A wire clamp in an energy meter is a steel box that rises to grip the wire. Once risen, it leaves a gap beneath it where a wire could be pushed in and miss the clamp. This part shuts that gap and travels with the box.

- Datum: the box's underside and its outer end, toward the wire entry.
- Box: 10.2 wide, 9.5 long, mild steel DC01, zinc-plated; the underside is flat over the middle 4.2 of its width.
- Travel 6.2 mm. At the top, the entry's lower edge is 3.1 below the underside; at the bottom, the housing's floor is 3.5 below it.
- Entry: 6.8 wide, centred; the box can shift 0.25 sideways.
- The end wall is only 0.2 beyond the box's end.
- A central stop rib touches the underside from the inner end to within 7 of the outer end.
- Load: a wire pushed by hand.
- 800,000 a year.

The part has to cover 3.1 mm at the top of the travel and still fit into 3.5 mm at the bottom. An L of 0.8 mm steel does it, stamped and bent once, then spot welded to the box and zinc-plated with it.

The upright leg reaches 3.2 below the underside. That covers the entry's lower edge at 3.1 and leaves 0.3 above the floor when the clamp is open. It stands flush with the box's end, so it does not rub on the end wall.

The width is 8: the 6.8 entry plus 0.25 of sideways shift on each side, with a little over. The foot runs 6 mm inward, which gives room for the weld on the flat and stops 1 short of the rib. The inner bend radius is 0.4, half the thickness.

CAD program (FreeCAD, mm):

```python
"""Wire guard. z = 0 is the face that is welded under the box, here called the cage.

y = 0 is the middle of the cage's length; its outer end, toward the wire entry, is at +CAGE_L / 2.
"""

import math

import FreeCAD as App
import Part
from FreeCAD import Vector

CAGE_L = 9.5
GUARD_T, GUARD_R, GUARD_W, GUARD_L, GUARD_H = 0.8, 0.4, 8, 6, 3.2  # shuts the entry beneath the risen cage

x = -GUARD_W / 2
start, end = CAGE_L / 2 - GUARD_L, CAGE_L / 2
outer_r = GUARD_R + GUARD_T
bend = Vector(x, end - outer_r, -outer_r)


def bend_point(radius, angle):
    """Point on the bend, with the angle in degrees from +y towards +z."""
    a = math.radians(angle)
    return bend + Vector(0, radius * math.cos(a), radius * math.sin(a))


outer = [bend_point(outer_r, a) for a in (90, 45, 0)]
inner = [bend_point(GUARD_R, a) for a in (0, 45, 90)]
top_start = Vector(x, start, 0)
bottom_start = Vector(x, start, -GUARD_T)
outer_end = Vector(x, end, -GUARD_H)
inner_end = Vector(x, end - GUARD_T, -GUARD_H)

profile = Part.Wire([
    Part.LineSegment(top_start, outer[0]).toShape(),
    Part.Arc(*outer).toShape(),
    Part.LineSegment(outer[2], outer_end).toShape(),
    Part.LineSegment(outer_end, inner_end).toShape(),
    Part.LineSegment(inner_end, inner[0]).toShape(),
    Part.Arc(*inner).toShape(),
    Part.LineSegment(inner[2], bottom_start).toShape(),
    Part.LineSegment(bottom_start, top_start).toShape(),
])
guard = Part.Face(profile).extrude(Vector(GUARD_W, 0, 0))

result = guard
Part.show(result)
```
